This is the outer housing of a vacuum gauge head, between its aluminium cell and its cable plug. People hold it, and labels go on it.

Datum is its front end. The cell fills it there with a seat 29.05 mm across and 12 mm long, then drops to 27.5 mm. A winding 27.6 mm across lies between 26 and 41 mm, and solder pins end at 49 mm. All of these enter from the front as the sleeve slides on.

The plug closes the rear. Its skirt is 28.3 mm across and reaches 6 mm in; its rim is 31 mm across. Leave at least 3 mm between skirt and solder pins. The sleeve may be up to 70 mm long and must pass a 35 mm hole.

Users push and pull the plug with 100 N. No 1 mm wire may get in (IP 40). Bakes reach 100 °C. 2,000 a year.

Aluminium 6063-T6 tube suits a thin round shell and expands with the cell, so the fit survives the bake. It is turned, then powder coated outside with the seats left bare.

The front bore is 29 mm for 12 mm, a press fit of 0.05 mm. The hoop stress is at most 69,000 × 0.05 / 29 = 119 MPa, below the alloy's yield. The bore then steps to 28 mm. That step stops on the cell and carries the push, while the winding passes with 0.2 mm a side.

The rear bore is 28.5 mm, which leaves 0.1 mm a side to bond the plug's skirt. A 100 N pull loads that bond with only 0.2 MPa, and the press fit in front grips with several times the pull.

At 59 mm long, the sleeve keeps 4 mm between skirt and pins. Its 31 mm outside matches the plug's rim and leaves walls of 1 to 1.5 mm. Small chamfers lead both fits in.

The model, in FreeCAD:

```python
"""Sleeve."""

import FreeCAD as App
import Part
from FreeCAD import Vector

EDGE = 0.2
SEAT_D = 29
SEAT_L = 12
SLEEVE_D, SLEEVE_L, SLEEVE_EDGE = 31, 59, 0.4
SLEEVE_BORE, BASE_SEAT_D = 28, 28.5


def rims(part, d, *heights):
    """The round edges of diameter d at these heights."""
    return [e for e in part.Edges if isinstance(e.Curve, Part.Circle)
            and abs(2 * e.Curve.Radius - d) < 0.3
            and any(abs(e.Curve.Center.z - z) < 0.01 for z in heights)]


base = Vector(0, 0, -SLEEVE_L)
sleeve = Part.makeCylinder(SLEEVE_D / 2, SLEEVE_L, base)
sleeve = sleeve.cut(Part.makeCylinder(SLEEVE_BORE / 2, SLEEVE_L, base))
sleeve = sleeve.cut(Part.makeCylinder(SEAT_D / 2, SEAT_L, Vector(0, 0, -SEAT_L)))
sleeve = sleeve.cut(Part.makeCylinder(BASE_SEAT_D / 2, SEAT_L, base))
sleeve = sleeve.makeChamfer(SLEEVE_EDGE, rims(sleeve, SLEEVE_D, 0, -SLEEVE_L))
sleeve = sleeve.makeChamfer(EDGE, rims(sleeve, SEAT_D, 0) + rims(sleeve, BASE_SEAT_D, -SLEEVE_L))

result = sleeve
Part.show(result)
```
